A strap behind the lower thigh takes the pull of a powered knee brace. This pad lies between the skin and the strap's stiffener.

- Load: 340 N at peak, for moments; a third of that for long spells.
- Stiffener: 1 mm plastic, 80 mm tall, and about 79 cm² seen from behind. Its inner face is two arcs of 44 mm radius, with centres 27 mm apart side by side. It narrows to 36 mm at its outer end and 56 mm at its inner end.
- The stiffener's edges must not reach the skin.
- Near full bend the shank frame swings up past the leg's outer side, so the pad should be low there and give way if touched.
- Sewn to the stiffener; worn over clothes, with sweat.
- 100 a year.

Spread by the stiffener, 340 N over 79 cm² is 43 kPa at peak, and about 14 kPa in steady use. The pad's work is to even that out and to hide the stiffener's edges. I use 5 mm foam faced with fabric, cut flat and bent into place, since it follows a 44 mm radius without being formed.

Flat, it is about 153 mm long and 86 mm tall, so it stands 3 mm beyond the stiffener above and below. It also runs on past both ends, by some 23 mm on the outer side.

That outer end is where the shank frame comes by. There the pad is only 24 mm tall, and it reaches full height some 55 mm further in. The end is a narrow tongue of foam with no stiffener behind it, so it gives way. The inner end narrows to 60 mm.

The model, in CadQuery:

```python
"""Rear pad."""

from math import asin, atan2, copysign, cos, degrees, hypot, radians, sin, sqrt
import cadquery as cq

LAP_GAP = 0.1
THIGH_REAR = [(26.4, 20, 45), (-0.5, 20, 45)]
STIFFENER_THICK = 1  # behind the thigh a stiffened pad spreads the strap's pull: 14 kPa at rated torque, 43 at peak
CUFF_PAD_HEIGHT, CUFF_PAD_THICK = 86, 5


def polar(r, angle, centre=(0, 0)):
    return (centre[0] + r * cos(radians(angle)), centre[1] + r * sin(radians(angle)))


class Run:
    def __init__(self, start, heading, length, radius):
        self.start = start
        self.heading = heading
        self.length = length
        self.radius = radius  # a straight has radius 0


EDGE_BLEND = 9


def grown(wheel, by):
    return (wheel[0], wheel[1], wheel[2] + by)


def tangent_end(wheel, heading, run):
    """An end of a path, so far along the tangent that touches a wheel at that heading."""
    return (*polar(run, heading, polar(wheel[2], heading - 90, wheel)), 0)


def runs(wheels):
    """The straights and arcs of a path that is drawn tight round its wheels."""
    path = []
    for (x0, y0, r0), (x1, y1, r1) in zip(wheels, wheels[1:]):
        apart = hypot(x1 - x0, y1 - y0)
        heading = degrees(atan2(y1 - y0, x1 - x0) - asin((r1 - r0) / apart))
        if path:
            before = path[-1].heading
            turn = (heading - before) * copysign(1, r0) % 360
            path.append(Run(polar(r0, before - 90, (x0, y0)), before, radians(turn) * abs(r0), r0))
        path.append(Run(polar(r0, heading - 90, (x0, y0)), heading, sqrt(apart**2 - (r1 - r0) ** 2), 0))
    return path


def on_run(run, s, left=0):
    if not run.radius:
        return polar(left, run.heading + 90, polar(s, run.heading, run.start))
    centre = polar(run.radius, run.heading + 90, run.start)
    return polar(run.radius - left, run.heading - 90 + degrees(s / run.radius), centre)


def on_path(path, s, left=0):
    for run in path[:-1]:
        if s <= run.length:
            return on_run(run, s, left)
        s -= run.length
    return on_run(path[-1], s, left)


def edge_height(edge, s):
    """The height of a band's edge: straight from row to row, with rounded corners."""
    slopes = [(z1 - z0) / (s1 - s0) for (s0, z0), (s1, z1) in zip(edge, edge[1:])]
    height = edge[0][1] + slopes[0] * (s - edge[0][0])
    for (corner, _), before, after in zip(edge[1:], slopes, slopes[1:]):
        height += (after - before) * (max(s - corner, 0) + max(EDGE_BLEND - abs(s - corner), 0) ** 2 / (4 * EDGE_BLEND))
    return height


def band_section(path, thick, z):
    """The outline of a band: along its inner side and back along its outer side."""
    section = cq.Workplane("XY", origin=(0, 0, z)).moveTo(*on_run(path[0], 0, thick / 2))
    for run in path:
        end = on_run(run, run.length, thick / 2)
        if run.radius:
            section = section.threePointArc(on_run(run, run.length / 2, thick / 2), end)
        else:
            section = section.lineTo(*end)
    section = section.lineTo(*on_run(path[-1], path[-1].length, -thick / 2))
    for run in reversed(path):
        start = on_run(run, 0, -thick / 2)
        if run.radius:
            section = section.threePointArc(on_run(run, run.length / 2, -thick / 2), start)
        else:
            section = section.lineTo(*start)
    return section.close()


def open_path(wheels, out, start, end):
    """A path at a distance outside its wheels; start and end are (heading, straight run)."""
    wheels = [grown(w, out) for w in wheels]
    return [tangent_end(wheels[0], start[0], -start[1]), *wheels, tangent_end(wheels[-1], *end)]


path = runs(open_path(THIGH_REAR, -STIFFENER_THICK - CUFF_PAD_THICK / 2, (100, 2), (268, 2)))
length = sum(run.length for run in path)

# half the pad's width, as rows of (distance along, height)
edge = [(0, 12), (14, 15), (46, CUFF_PAD_HEIGHT / 2), (length - 21, CUFF_PAD_HEIGHT / 2), (length, 30)]
high = CUFF_PAD_HEIGHT / 2 + 1

steps = 90
stations = [-0.2 + (length + 0.4) * k / steps for k in range(steps + 1)]
rails = [
    cq.Edge.makeSpline(
        [cq.Vector(*on_path(path, s, side * (CUFF_PAD_THICK + LAP_GAP) / 2), edge_height(edge, s)) for s in stations],
        parameters=stations,
    )
    for side in (1, -1)
]
above = cq.Workplane(
    obj=cq.Solid.extrudeLinear(cq.Face.makeRuledSurface(*rails), cq.Vector(0, 0, 2 * high))
)

result = (
    band_section(path, CUFF_PAD_THICK, -high)
    .extrude(2 * high)
    .cut(above)
    .cut(above.mirror("XY"))
)
```
